A spray atomiser hangs from each motor pod of a quadcopter on a stalk that can be swung up by hand or by a crop. Design the hanger between pod and stalk; we build 1,600 a year.

Datum: the swing axis, which runs along y. The pod offers two flat pads 46 mm above it, 8 mm wide, at x = ±30, with M3 threads at y = ±16. The stalk's eye lies on the minus y side, behind a friction washer 32 mm in diameter whose face is at y = 0. An M5 bolt goes through all three. The stalk's body begins 21.8 mm from the axis and swings 94° each way beneath the hanger, so nothing may reach further than 21 mm below or beside the axis at that height.

Stalk and atomiser weigh about 0.5 kg, centred 200 mm below the axis; allow 3 g sideways. Pesticide wets everything.

At this volume one mould makes the whole hanger, and glass-filled nylon stands the spray. The load is modest: 0.5 kg at 3 g, 246 mm below the pads, is 3.6 N m, so two M3 screws share 113 N.

A 76 x 44 mm flange, 4 mm thick, takes the four screws. From its middle a single cheek drops to the pivot. One cheek lets the stalk come off sideways after one nut, and gives the friction washer a flat face at y = 0. The cheek ends in a 20 mm radius, which the stalk's body clears.

The cheek is 10 mm deep at the pivot, but hollowed to a 3.2 mm web with a rim, a centre rib and a boss for the bolt, so it cools evenly. Rim and rib deepen toward the flange, where the bending is greatest.

The tool parts along the cheek's face, with draft of 0.6 to 1°. The gate is on the seat, which is then faced flat and drilled.

CAD program (build123d, mm):

```python
"""Stalk bracket."""

import math
from build123d import *

SIDES = (-1, 1)
CORNERS = [(-1, -1), (1, -1), (-1, 1), (1, 1)]
CLEAR = {3: 3.4, 4: 4.5, 5: 5.5, 6: 6.6, 8: 9}
PAD_Z = -44
STALK_Z = -90
BRACKET_L = 76
BRACKET_W = 44
BRACKET_T = 4
CHEEK_R = 20
CHEEK_T = 10
CHEEK_FLARE = 6
BRACKET_SCREWS = [(a * 30, b * 16) for a, b in CORNERS]


def sin(degrees):
    return math.sin(math.radians(degrees))


def tan(degrees):
    return math.tan(math.radians(degrees))


def drilled(d, depth, point=False):
    """The room of a hole from z = 0 down, with the drill's point if it is blind."""
    hole = Solid.make_cylinder(d / 2, depth, Plane((0, 0, -depth)))
    return hole.fuse(Solid.make_cone(d / 2, 0, 0.3 * d, Plane((0, 0, -depth), z_dir=(0, 0, -1)))) if point else hole


def rod(d, start, end, d_end=None):
    """A cylinder or cone between two points."""
    span = Vector(end) - Vector(start)
    plane = Plane(start, z_dir=span)
    return Solid.make_cone(d / 2, d_end / 2, span.length, plane) if d_end else Solid.make_cylinder(d / 2, span.length, plane)


def outline(points):
    """A face through points (x, y); a third value rounds that corner."""
    with BuildSketch() as sketch:
        turn = sum(a[0] * b[1] - b[0] * a[1] for a, b in zip(points, [*points[1:], points[0]]))
        Polygon(*[p[:2] for p in (points if turn > 0 else points[::-1])], align=None)
        for x, y, r in (p for p in points if len(p) > 2):
            fillet(sketch.vertices().sort_by_distance((x, y, 0))[0], r)
    return sketch.sketch


def prism(face, plane, start, end, taper=0):
    """The face, laid on the plane, from start to end along the plane's normal."""
    with BuildPart() as part:
        extrude(plane.offset(start) * face, abs(end - start), dir=plane.z_dir * (end - start), taper=taper)
    return part.part


BRACKET_TOP = PAD_Z - STALK_Z
BACKWARD = Plane((0, 0, 0), (1, 0, 0), (0, 1, 0))


def bracket_blank():
    under, half = BRACKET_TOP - BRACKET_T, BRACKET_L / 2
    corner = CHEEK_R / sin(CHEEK_FLARE)
    flank_top = (under + 1 + corner) * tan(CHEEK_FLARE)
    with BuildPart() as bracket:
        with BuildSketch() as flange:
            add(outline([(-half, -BRACKET_TOP - 0.4), (half, -BRACKET_TOP - 0.4), (half, 7 - under), (half - 3, 7 - under), (half - 3, -under), (3 - half, -under),
                         (3 - half, 7 - under), (-half, 7 - under)]))
        for s in SIDES:
            add(prism(flange.sketch, BACKWARD, 0, s * BRACKET_W / 2, taper=0.6))
        cheek = outline([(0, corner, CHEEK_R), (flank_top, -under - 1), (-flank_top, -under - 1)])
        # the cheek's rim and rib deepen toward the flange
        depth = outline([(0, -CHEEK_R - 1), (CHEEK_T, -CHEEK_R - 1), (CHEEK_T, 7), (BRACKET_W / 2, under - 4), (BRACKET_W / 2, under + 2), (0, under + 2)])
        add(prism(cheek, BACKWARD, 0, BRACKET_W / 2, taper=1) & prism(depth, Plane.YZ, -half, half))
        with BuildSketch() as recess:
            add(outline([(0, corner - 4 / sin(CHEEK_FLARE), CHEEK_R - 4), (flank_top - 4.1, 0.3 - under), (4.1 - flank_top, 0.3 - under)]))
            Circle(6, mode=Mode.SUBTRACT)
            Rectangle(3.4, 2 * under, align=(Align.CENTER, Align.MAX), mode=Mode.SUBTRACT)
        add(prism(recess.sketch, BACKWARD, 3.2, BRACKET_W / 2, taper=-0.6), mode=Mode.SUBTRACT)
        add(rod(CLEAR[5], (0, 0, 0), (0, CHEEK_T, 0), CLEAR[5] + 0.2), mode=Mode.SUBTRACT)
    return bracket.part


with BuildPart() as bracket:
    add(bracket_blank())
    split(bisect_by=Plane.XY.offset(BRACKET_TOP), keep=Keep.BOTTOM)
    with Locations([(x, y, BRACKET_TOP) for x, y in BRACKET_SCREWS]):
        add(drilled(CLEAR[3], BRACKET_T), mode=Mode.SUBTRACT)

result = bracket.part
```
